- This part keeps a pair of ball bearings in their bore in a gear housing.
- Datum: the shaft's axis and the housing's flat outer face.
- The outer bearing is a 608: 22 mm outside, 7 mm wide. It lies 0.2 mm below the face and must keep that end play.
- A washer of 16 mm diameter turns with the shaft, from 0.7 mm in front of the face outward. A circlip, 14 mm over its lugs, turns behind it.
- Two M3 threads in the face, 16 mm either side of the axis on a horizontal line.
- Outward push on the bearing: below 20 N.
- Grease behind, dust in front; 2,000 a year.

Only the bearing's outer ring may be touched, and a washer spins right in the plane of this part. That makes it a flat ring with two ears.

The hole is 18 mm. It leaves 1 mm all round the 16 mm washer and still covers the 22 mm outer ring by 2 mm. The ring is 25 mm in diameter, and two ears 8 mm wide reach the screws at 16 mm, through 3.4 mm holes. Lying flat on the housing, it leaves the bearing its 0.2 mm of play without any fitting.

Laser cutting 1.52 mm steel sheet gives the whole shape with no tool to pay for. Each screw takes 10 N at most, so the thickness is a matter of handling, not strength. It is zinc plated against rust.

CAD program (FreeCAD, mm):

```python
"""Cone retainer."""

import math
import FreeCAD as App
import Part
from FreeCAD import Vector

SHEET = 1.52
hole, rim, reach = 18, 12.5, 16  # hole, rim radius, radius of the ears
ear = 8 / 2

# The ears' straight sides meet the rim here
x = math.sqrt(rim**2 - ear**2)

outline = Part.Wire([
    Part.LineSegment(Vector(x, -ear, 0), Vector(reach, -ear, 0)).toShape(),
    Part.Arc(Vector(reach, -ear, 0), Vector(reach + ear, 0, 0), Vector(reach, ear, 0)).toShape(),
    Part.LineSegment(Vector(reach, ear, 0), Vector(x, ear, 0)).toShape(),
    Part.Arc(Vector(x, ear, 0), Vector(0, rim, 0), Vector(-x, ear, 0)).toShape(),
    Part.LineSegment(Vector(-x, ear, 0), Vector(-reach, ear, 0)).toShape(),
    Part.Arc(Vector(-reach, ear, 0), Vector(-reach - ear, 0, 0), Vector(-reach, -ear, 0)).toShape(),
    Part.LineSegment(Vector(-reach, -ear, 0), Vector(-x, -ear, 0)).toShape(),
    Part.Arc(Vector(-x, -ear, 0), Vector(0, -rim, 0), Vector(x, -ear, 0)).toShape(),
])
piece = Part.Face(outline).extrude(Vector(0, 0, SHEET))

for d, at in ((hole, 0), (3.4, reach), (3.4, -reach)):
    piece = piece.cut(Part.makeCylinder(d / 2, SHEET + 2, Vector(at, 0, -1)))

result = piece
Part.show(result)
```
